- Holds a small joint drive in the wider tube of a robot's forearm. One sits on each side of the joint: 20 a year.
- Datum: z = 0 at the joint's seam, + into the tube.
- Drive: ring of 81 mm, z 9 to 21. Its face at z 21 has six M3 threads on 73 mm, the first at 30°, and two 3 mm dowels on the same circle at 60° and 225°, standing 4 mm out. Behind that face its body is 62.4 mm across, and the circuit board at its end 65 mm.
- Tube: two half shells, 102.4 mm inside at the narrowest. Their ribs have 45° flanks, centred at z 18, with tips 3.8 mm wide at radius 49.1. Key blocks 12 mm wide, also at z 18, stand 88.1 mm apart, at 0° and 180°.
- Load: 36 N·m of torque and about 25 N·m of bending. Dry.

Everything here is round and must be concentric, so the ring is turned from 6061-T6 tube. Drilling and two milled flats finish it.

The outside, 101 mm across, copies what the shells grip: a groove 1.8 mm deep with 45° flanks at z 18, and flats 88 mm apart for the key blocks. The groove's root is 3 mm wide, so the ribs wedge on their flanks before they touch bottom.

Inside, an 81.1 mm bore centres the drive over 10 mm of length. A 5 mm flange behind it takes the six M3 screws. The flange's 68 mm opening lets the drive's body and board through.

The dowels carry the torque: 36 N·m / (2 × 36.5 mm) = about 490 N each. Their uneven angles let the ring go on one way only. Under the flats 3.4 mm of wall remains.

The model, in CadQuery:

```python
"""Adapter ring."""

import math
import cadquery as cq

CLEAR = {2: 2.4, 3: 3.4, 4: 4.5, 5: 5.5, 6: 6.6, 8: 9, 10: 11, 12: 13.5}

BIG, SLIM = 55, 45  # radii of the large and the small joints
GROOVE_DEPTH = 1.8
GROOVE_ROOT = 3
BARREL_PLAY = 0.05
RING_SCREWS = 6
DOWEL = 3
DOWEL_PLAY = 0.02
DOWEL_ANGLES = (60, 225)
BARREL_FLANGE = 5

LARGE_NEAR, LARGE_FAR = 11, 25
LARGE_GROOVE = (LARGE_NEAR + LARGE_FAR) / 2
LARGE_RING, LARGE_FLAT = BIG - 4.5, BIG - 11
SMALL_FAR = 21
SMALL_RING, SMALL_FLAT, SMALL_RING_BOLTS = SLIM - 4.5, SLIM - 11, SLIM - 8.5

ADAPTER_TOP = SMALL_FAR + BARREL_FLANGE


def grooved(ring, z):
    """The ring's groove, from top to bottom."""
    mouth, root = GROOVE_ROOT / 2 + GROOVE_DEPTH, ring - GROOVE_DEPTH
    return [(ring, z + mouth), (root, z + GROOVE_ROOT / 2), (root, z - GROOVE_ROOT / 2), (ring, z - mouth)]


def adapter_ring_outline():
    """Sets a small drive into a large tube."""
    bore = SMALL_RING + BARREL_PLAY
    return [
        (SMALL_FLAT, ADAPTER_TOP - 0.3),
        (SMALL_FLAT + 0.3, ADAPTER_TOP),
        (LARGE_RING - 0.5, ADAPTER_TOP),
        (LARGE_RING, ADAPTER_TOP - 0.5),
        *grooved(LARGE_RING, LARGE_GROOVE),
        (LARGE_RING, LARGE_NEAR + 0.5),
        (LARGE_RING - 0.5, LARGE_NEAR),
        (bore + 0.5, LARGE_NEAR),
        (bore, LARGE_NEAR + 0.5),
        (bore, SMALL_FAR),
        (SMALL_FLAT, SMALL_FAR),
    ]


dowel_spots = [
    (SMALL_RING_BOLTS * math.cos(math.radians(a)), SMALL_RING_BOLTS * math.sin(math.radians(a)))
    for a in DOWEL_ANGLES
]

body = (
    cq.Workplane("XZ")
    .polyline(adapter_ring_outline())
    .close()
    .revolve(360, (0, 0, 0), (0, 1, 0))
    .faces(">Z")
    .workplane(origin=(0, 0, ADAPTER_TOP))
    .polarArray(SMALL_RING_BOLTS, 30, 360, RING_SCREWS)
    .hole(CLEAR[3])
    .faces(">Z")
    .workplane(origin=(0, 0, ADAPTER_TOP))
    .pushPoints(dowel_spots)
    .hole(DOWEL + DOWEL_PLAY)
)

low = LARGE_NEAR
high = ADAPTER_TOP

flats = (
    cq.Workplane("XY", origin=(0, 0, low))
    .pushPoints([(side * (LARGE_FLAT + 5), 0) for side in (-1, 1)])
    .rect(10, 2 * LARGE_RING)
    .extrude(high - low)
)

result = body.cut(flats)
```
